A spring-loaded pull pin locks the sliding back rest of a leg press. I need its housing, welded to the side of a square steel sleeve, round a 10.5 mm hole in a flat about 40 mm wide.

All distances are from the sleeve's face. Inside the housing run the pin's 14 mm collar, which rests on that face, and a spring of 13.5 mm outside diameter. A screwed gland closes the outer end: thread M16 × 1.5, 19 mm long under its hexagon, which seats on the housing. The gland's inner end must stand at 30 mm to set the spring.

The spring pushes with up to 31 N, and users tug the handle hard. The frame is coated after welding. Quantity: 1,500 a year.

The gland sets the length: 30 + 19 = 49 mm. The collar and spring set the bore, 14.5 mm, which gives the collar 0.5 mm of play.

The outside is 22 mm. That leaves a 3.75 mm wall to weld and 3 mm behind the thread, and it sits well inside the sleeve's 40 mm flat.

I turn it from S235 bar. A free-cutting steel would machine faster but welds badly, and this piece is held by its weld alone. The thread is drilled and tapped 21 mm deep, 2 mm more than the gland's length, so the hexagon seats before the thread runs out. The bore and thread are masked when the frame is powder coated.

CAD program (OpenSCAD, mm):

```openscad
// Barrel.

$fn = 96;

BARREL_D = 22;
BARREL_L = 49;
BARREL_BORE = 14.5;
GLAND_THREAD = 16;
GLAND_L = 19;

eps = 0.01;

module tube(d, bore, length) {
    difference() {
        cylinder(d = d, h = length);
        translate([0, 0, -eps])
            cylinder(d = bore, h = length + 2 * eps);
    }
}

module barrel() {
    difference() {
        tube(BARREL_D, BARREL_BORE, BARREL_L);
        translate([0, 0, BARREL_L - (GLAND_L + 2)])
            cylinder(d = GLAND_THREAD, h = GLAND_L + 2 + eps);
    }
}

barrel();
```
